One of these goes on each end of a motor core, 6,000 a year, to keep 18 coils off the steel down to mid-stack and to hold three 1.06 mm link wires that run round it one above the other. From the axis, the 13.3 mm long core has a 37 mm bore radius, 18 teeth 5.0 mm wide at 20° with shoes 9.4 mm wide and 0.8 to 1.4 mm thick, and slot floors at 48.3 mm; a housing shoulder needs the steel outside 50.5 mm, and the room above the core's face ends at 9 mm. The coils are wound on tightly in three layers of the same wire, then baked in varnish, and run at up to 125 °C with their heat passing through this piece.

PPS-GF40 bears the varnish oven and doesn't swell in the slots. One moulding replaces end plate and slot liners.

Eighteen skirts, 6.5 mm long, line the slots and leave 0.3 mm between the two pieces, so both seat on a short stack. Beside a tooth they taper from 0.9 to 0.8 mm, kept thin for the heat, with a lead-in at the tip.

Over each tooth a saddle 1.4 mm high is rounded for the wire. The flange at the bore is 4.0 mm high, above the second layer at 3.5 mm, and set back 0.2 mm from the air gap.

The 36 posts are 6.0 mm high. Three links stacked from the notch floor at 2.0 mm reach 5.2 mm, where a nib 0.4 mm proud holds them. The foot ring ends at 50 mm radius, clear of the shoulder. It is open under each nib, so a plain two-plate mould can form the hook.

CAD program (CadQuery, mm):

```python
"""End insulator. Its x runs through a post, and z = 0 lies on the stack."""

from math import cos, radians, sin, sqrt, tan
import cadquery as cq

STATOR_D = 104.0            # 0/-0.1, for an H8 housing bore
CORE_PLAY = 0.05            # the core is punched in the middle of that tolerance
BORE_D = 74.0
TEETH = 18
SHEET, SHEETS = 0.35, 38
SHOE_W = 9.4
SHOE_TIP = 0.8              # thickness of a shoe at the slot opening
SHOE_ROOT = 1.3             # and where it leaves the tooth
TOOTH_W = 5.0               # about 1.7 T at rated load
YOKE = 3.7                  # behind a slot
SLOT_CORNER_R = 0.5
CORE_D = STATOR_D - CORE_PLAY
STATOR_R, BORE_R = CORE_D / 2, BORE_D / 2
SLOT_FLOOR_R = STATOR_D / 2 - YOKE
STACK = SHEETS * SHEET
TOOTH_PITCH = 360 // TEETH
DRAFT = 1.0
SKIRT = 0.8                 # skirts line the slots from both ends; their wall at the tip, beside a tooth
SKIRT_PLAY, RADIAL_PLAY = 0.05, 0.1     # at its root, to each tooth, and to the shoes and the yoke
SKIRT_GAP = 0.3             # at mid-stack, so that both insulators seat on a short stack; the wire spans it 1 clear of the steel, and varnish fills it
SKIRT_DRAFT, SKIRT_CORNER_R, SKIRT_EDGE_R = 0.5, 0.5, 0.2
LEAD_IN, LEAD_IN_L = 0.3, 0.5               # on the side of the tip that meets the steel
SADDLE_H = 1.4              # the bed of a coil on its tooth, rounded to its full height
FLANGE_W, FLANGE_T = 9.2, 1.5   # its sides and back run on along the shoe, as the edge of the skirts
FLANGE_H, FLANGE_SIDE_H, FLANGE_TOP_W = 4.0, 1.7, 4.6
FLANGE_SETBACK = 0.2        # its face, from the bore: play and shrinkage stay out of the air gap
WALL_IN_R, WALL, WALL_H = 47.1, 1.4, 2.0
POSTS = 2 * TEETH
POST_W, POST_H, POST_CHAMFER, POST_ROOT_R = 3.8, 6.0, 0.4, 0.4
NIB_W, NIB_H, NIB_OUT = 2.2, 0.8, 0.4       # a hook on the tip of each post keeps the links from sliding off
NIB_RELIEF = 0.2            # the drafted flat under it
SHUT_OFF = 4.0              # the room under a nib widens by this angle, so that the mould shuts on a slope
LUG_R, LUG_H, LUG_EDGE_R = 50.0, 1.7, 0.6
WALL_OUT_R = WALL_IN_R + WALL
SKIRT_L = (STACK - SKIRT_GAP) / 2
SKIRT_ROOT = SKIRT + 2 * SKIRT_L * tan(radians(SKIRT_DRAFT))
LINED_W = TOOTH_W + 2 * (SKIRT_PLAY + SKIRT_ROOT)
FLANGE_BACK = BORE_R + FLANGE_SETBACK + FLANGE_T
POST_PITCH = 360 // POSTS
FIRST_TOOTH = POST_PITCH / 2    # a tooth lies under the notch between two posts


def on_circle(r, y):
    """The point of a circle about the axis that lies y beside the x axis."""
    return cq.Vector(sqrt(r * r - y * y), y)


def across_slot(point):
    """The same point on the next tooth's side of the slot."""
    c, s = cos(radians(TOOTH_PITCH)), sin(radians(TOOTH_PITCH))
    return cq.Vector(point.x * c + point.y * s, point.x * s - point.y * c)


def mid_slot(r):
    """The point of a circle about the axis that lies in the middle of the slot."""
    return cq.Vector(r * cos(radians(TOOTH_PITCH / 2)), r * sin(radians(TOOTH_PITCH / 2)))


def slot_side():
    """One side of a slot, from the bore to the yoke: shoe's face, shoe's tip, shoe's root, tooth's foot."""
    face = on_circle(BORE_R, SHOE_W / 2)
    return [face, face + cq.Vector(SHOE_TIP, 0), cq.Vector(BORE_R + SHOE_ROOT, TOOTH_W / 2), on_circle(SLOT_FLOOR_R, TOOTH_W / 2)]


def skirt_plan(z, lead_in=0.0):
    """A skirt's section at z: from one shoe's tip round the slot to the other's, and back along the face that the coils lie on."""
    _, tip, root, _ = slot_side()
    thinner = -z * tan(radians(SKIRT_DRAFT))
    steel, radial = TOOTH_W / 2 + SKIRT_PLAY + thinner + lead_in, RADIAL_PLAY + thinner + lead_in
    edge, lined = FLANGE_W / 2 - thinner, LINED_W / 2 - thinner
    back = (tip - root).normalized()

    def behind_shoe(y):
        return root + back * ((y - root.y) / back.y) + cq.Vector(radial / back.y, 0)

    outside = [behind_shoe(edge), behind_shoe(steel), on_circle(SLOT_FLOOR_R - radial, steel)]
    inside = [cq.Vector(FLANGE_BACK - thinner, edge), cq.Vector(FLANGE_BACK - thinner, lined), on_circle(WALL_IN_R + thinner, lined)]
    side = outside[::-1] + inside
    other_side = [across_slot(p) for p in reversed(side)]
    plan = (
        cq.Workplane("XY")
        .polyline(side)
        .threePointArc(mid_slot(side[-1].Length), other_side[0])
        .polyline(other_side[1:], includeCurrent=True)
        .threePointArc(mid_slot(side[0].Length), side[0])
        .wire()
        .val()
    )
    for corners, radius in ((outside[:1], SKIRT_EDGE_R), (outside[1:], SLOT_CORNER_R), (inside[1:], SKIRT_CORNER_R)):
        points = [p for corner in corners for p in (corner, across_slot(corner))]
        plan = plan.fillet2D(radius, [min(plan.Vertices(), key=lambda v: (v.Center() - p).Length) for p in points])
    return plan.translate(cq.Vector(0, 0, z))


def skirt():
    """What lines one slot to the middle of the stack. The skirts also centre and clock the insulator."""
    plans = [skirt_plan(0), skirt_plan(LEAD_IN_L - SKIRT_L), skirt_plan(-SKIRT_L, LEAD_IN)]
    return cq.Workplane(obj=cq.Solid.makeLoft(plans, True))


def bobbin():
    """What covers the end of one tooth: the flange on the shoe and the saddle under the coil. Both run on flush into the skirts."""
    lean = tan(radians(DRAFT))
    face = BORE_R + FLANGE_SETBACK
    ring = (
        cq.Workplane("XZ")
        .polyline([(face, 0), (WALL_IN_R, 0), (WALL_IN_R, FLANGE_H), (face + FLANGE_H * lean, FLANGE_H)])
        .close()
        .revolve(360, (0, 0), (0, 1))
    )
    up_to_back = (
        cq.Workplane("XZ")
        .polyline([(0, 0), (FLANGE_BACK, 0), (FLANGE_BACK - FLANGE_H * lean, FLANGE_H), (0, FLANGE_H)])
        .close()
        .extrude(FLANGE_W, both=True)
    )
    half = [(FLANGE_W / 2, 0), (FLANGE_W / 2 - FLANGE_SIDE_H * lean, FLANGE_SIDE_H), (FLANGE_TOP_W / 2, FLANGE_H)]
    outline = (
        cq.Workplane("YZ")
        .polyline(half + [(-y, z) for y, z in reversed(half)])
        .close()
        .extrude(STATOR_R)
    )
    flat, bulge = LINED_W / 2 - SADDLE_H, SADDLE_H * sqrt(0.5)
    saddle = (
        cq.Workplane("YZ", origin=(FLANGE_BACK - FLANGE_T / 2, 0, 0))
        .moveTo(LINED_W / 2, 0)
        .threePointArc((flat + bulge, bulge), (flat, SADDLE_H))
        .lineTo(-flat, SADDLE_H)
        .threePointArc((-flat - bulge, bulge), (-LINED_W / 2, 0))
        .close()
        .extrude(WALL_IN_R + WALL / 2 - FLANGE_BACK + FLANGE_T / 2)
    )
    return ring.intersect(up_to_back).intersect(outline).union(saddle)


def nib():
    """The hook on a post's tip, with a ramp on top over which a wire slips in."""
    under, out = POST_H - NIB_H, WALL_OUT_R - POST_H * tan(radians(DRAFT)) + NIB_OUT
    return (
        cq.Workplane("XZ")
        .polyline([(WALL_IN_R + WALL / 2, under), (out, under), (out, POST_H - POST_CHAMFER), (out - POST_CHAMFER, POST_H), (WALL_IN_R + WALL / 2, POST_H)])
        .close()
        .extrude(NIB_W / 2, both=True)
    )


def under_nib():
    """The room under a nib, which is open between two lugs down to the face of the stack."""
    under, inner = POST_H - NIB_H, WALL_OUT_R - NIB_RELIEF
    plans = []
    for z in (under, 0):
        draft, spread = ((under - z) * tan(radians(angle)) for angle in (SKIRT_DRAFT, SHUT_OFF))
        plans.append(
            cq.Workplane("XY", origin=(inner - draft, 0, z))
            .rect(LUG_R - inner + draft + spread, NIB_W + 2 * spread, centered=(False, True))
            .val()
        )
    return cq.Workplane(obj=cq.Solid.makeLoft(plans, True))


def around(part, count, start=0):
    """Copies of a part, evenly spaced about the axis."""
    return cq.Workplane("XY").polarArray(0, start, 360, count).eachpoint(lambda loc: part.val().moved(loc))


lean = tan(radians(DRAFT))
gap = 2 * (WALL_IN_R + WALL / 2) * sin(radians(POST_PITCH / 2)) - POST_W
tooth_cover, slot_lining, hook, hook_room = bobbin(), skirt(), nib(), under_nib()

# outer wall, notched down to leave the posts
wall = (
    cq.Workplane("XZ")
    .polyline([(WALL_IN_R, 0), (WALL_OUT_R, 0), (WALL_OUT_R - POST_H * lean, POST_H), (WALL_IN_R + POST_H * lean, POST_H)])
    .close()
    .revolve(360, (0, 0), (0, 1))
    .faces(">Z")
    .edges(cq.selectors.RadiusNthSelector(-1))
    .chamfer(POST_CHAMFER)
)
flare = gap / 2 + (POST_H - WALL_H) * lean
half = [(gap / 2, WALL_H), (flare, POST_H - POST_CHAMFER), (flare + 2 * POST_CHAMFER, POST_H + POST_CHAMFER)]
notch = (
    cq.Workplane("YZ", origin=(WALL_IN_R - WALL, 0, 0))
    .polyline(half + [(-y, z) for y, z in reversed(half)])
    .close()
    .extrude(3 * WALL)
    .edges("|X and <Z")
    .fillet(POST_ROOT_R)
)

# a foot ring keeps the links off the steel; the rooms under the nibs part it into lugs
foot = (
    cq.Workplane("XZ")
    .polyline([(WALL_IN_R + WALL / 2, 0), (LUG_R, 0), (LUG_R - LUG_H * lean, LUG_H), (WALL_IN_R + WALL / 2, LUG_H)])
    .close()
    .revolve(360, (0, 0), (0, 1))
    .faces(">Z")
    .edges(cq.selectors.RadiusNthSelector(-1))
    .fillet(LUG_EDGE_R)
)

result = (
    wall.cut(around(notch, POSTS, FIRST_TOOTH))
    .union(foot)
    .union(around(hook, POSTS))
    .cut(around(hook_room, POSTS))
    .union(around(tooth_cover, TEETH, FIRST_TOOTH))
    .union(around(slot_lining, TEETH, FIRST_TOOTH))
)
```
